- Undriven wheel of a 5 t hoist trolley, running on the bottom flange of a box girder.
- Datum: a plane 50 mm inboard of the flange's edge; distances go outward from it. The girder's web is 30 mm inboard of it.
- The flange is 20 mm thick and flat on top. The wheel's axis lies 70 mm above it.
- Two ball bearings, 40 × 80 × 18, sit at 6 to 24 and at 28 to 46. Their inner rings stand still on a fixed axle.
- The axle has a Ø70 collar from 52 onward. The trolley's side plate begins at 82.
- Separate rollers guide the trolley on the flange's edges with 2 mm of play.
- Load: up to 24 kN (estimate), at 20 m/min, or 45 rpm.
- The path is unpainted steel in a dusty, dry hall.
- Two per trolley: 600 a year.

A wheel 70 mm in radius on a flat flange touches along a line of about 47 mm. With 24 kN the pressure there is 0.418 × √(24,000 × 210,000/(70 × 47)) = 520 N/mm². That asks for quenched and tempered steel, so the wheel is turned from 42CrMo4 bar.

The tread is Ø140 and 54 mm wide. The bearings' common middle, at 26 mm, lies over the middle of the contact, so each takes half, 12 kN. A 4 mm rib with a Ø72 bore between them locates both outer rings. Their seats are 0.035 mm under size, because the load wanders round an outer ring that turns, and a loose one would creep. The outer seat runs on to the wheel's face, which leaves 5 mm round the axle's collar.

The rim, Ø170 × 12 mm, stands 4 mm outside the flange's edge. The guide rollers touch at 2 mm, so the rim works only if one of them fails.

CAD program (CadQuery, mm):

```python
"""Plain trolley wheel."""

import cadquery as cq

RUNNER_D = 140
RUNNER_BEARINGS = (6, 28)  # from the wheel's inner face
RUNNER_RIM, RUNNER_R = (54, 76), 3
BEARINGS = {6205: (25, 52, 15), 6206: (30, 62, 16), 6208: (40, 80, 18), 6212: (60, 110, 22), 6217: (85, 150, 28),
            6308: (40, 90, 23), 51207: (35, 62, 18)}
RING_GRIP = 0.035  # P7, where a bearing's outer ring turns under the load


def boss(d, height, z=0):
    """A cylinder that stands at height z."""
    return cq.Workplane("XY", origin=(0, 0, z)).circle(d / 2).extrude(height)


rim = boss(RUNNER_D + 30, 12, RUNNER_RIM[0]).edges("%CIRCLE").chamfer(2)

bore, width = BEARINGS[6208][1:]
result = (
    boss(RUNNER_D, RUNNER_RIM[0])
    .faces("<Z").edges().fillet(RUNNER_R)
    .union(rim)
    .cut(boss(bore - 8, RUNNER_RIM[1]))
    .cut(boss(bore - RING_GRIP, RUNNER_BEARINGS[0] + width))
    .cut(boss(bore - RING_GRIP, RUNNER_RIM[1], RUNNER_BEARINGS[1]))
)
```
